The disc counterweight of a balanced arm is about 1.3 kg short, and a channel for the arm's tail is cut into it. Make up the difference on the face where the channel opens, and close the channel so that no finger gets in beside the tail.

Measure from the disc's axis and that face. The disc is 120 mm across. The channel is 30.8 mm wide, runs from a round end 56 mm on one side of the axis out through the rim on the other, and the tail lies 10 mm below the face, sliding along it. M6 threads, 10 mm deep, are at 28 mm on either side of the axis, square to the channel.

A flat support stands 24 mm off the face. On the channel's line, 70 mm from the axis, a 10 mm hexagon screw needs a spanner from the side. Indoors; 50 per year.

The piece is weight first, so it is mild steel, turned from round bar. It is 104 mm across, which leaves 18 mm from its rim to the axis of the spanner screw. It is 19 mm thick, 5 mm short of the support. The rim is 6 mm high and the face slopes up from it to a flat 78 mm across.

A milled key underneath, 100 mm long and 30.4 mm wide, fills the channel. It is 9.5 mm deep and so clears the sliding tail by 0.5 mm. The key adds about 0.2 kg, stops the piece from turning and shuts the opening. The whole comes to roughly 1.26 kg.

Two M6 socket screws hold it, with heads sunk in 7 mm counterbores. The key also serves as the grip in the vice while the screw holes are drilled. They come out above the jaws, 12.8 mm from the key's flanks, so the key stands on parallels that keep the seating face 4 mm clear of the jaws. The drill's point needs 2 mm of that, and the jaws still grip 5 mm of the key.

The model, in build123d:

```python
"""Back weight. Origin in the middle of the face that seats on the disc; the key runs along X."""

from build123d import *

LEAD_IN = 0.5  # chamfer round the key's lower face
BAR_THICK = 20
DISC_THICK = 40
CHANNEL_WIDTH = 30.8
TAIL_GAP = 0.5  # between the tail's faces and the weight
BACK_D, BACK_RIM, BACK_TOP_D, BACK_THICK = 104, 6, 78, 19  # the back weight, a flat cone that covers the channel
KEY_LENGTH, KEY_WIDTH, KEY_HEIGHT = 100, CHANNEL_WIDTH - 0.4, (DISC_THICK - BAR_THICK) / 2 - TAIL_GAP  # its key lies in the channel
BACK_SCREWS = (-28, 28)
M6_BORE, M6_BORE_DEPTH = 11, 7  # counterbore for ISO 4762
M6_CLEAR = 6.6


def half_section(*points):
    """Radius and height of each corner of a round piece."""
    with BuildSketch(Plane.XZ) as section:
        with BuildLine():
            Polyline(*points, close=True)
        make_face()
    return section.sketch


with BuildPart() as part:
    revolve(half_section((0, 0), (BACK_D / 2, 0), (BACK_D / 2, BACK_RIM), (BACK_TOP_D / 2, BACK_THICK), (0, BACK_THICK)), Axis.Z)
    with BuildSketch():
        SlotOverall(KEY_LENGTH, KEY_WIDTH)
    extrude(amount=-KEY_HEIGHT)
    chamfer(part.faces().sort_by(Axis.Z)[0].edges(), LEAD_IN)
    with Locations(*[(0, y, BACK_THICK) for y in BACK_SCREWS]):
        CounterBoreHole(M6_CLEAR / 2, M6_BORE / 2, M6_BORE_DEPTH)

result = part.part
```
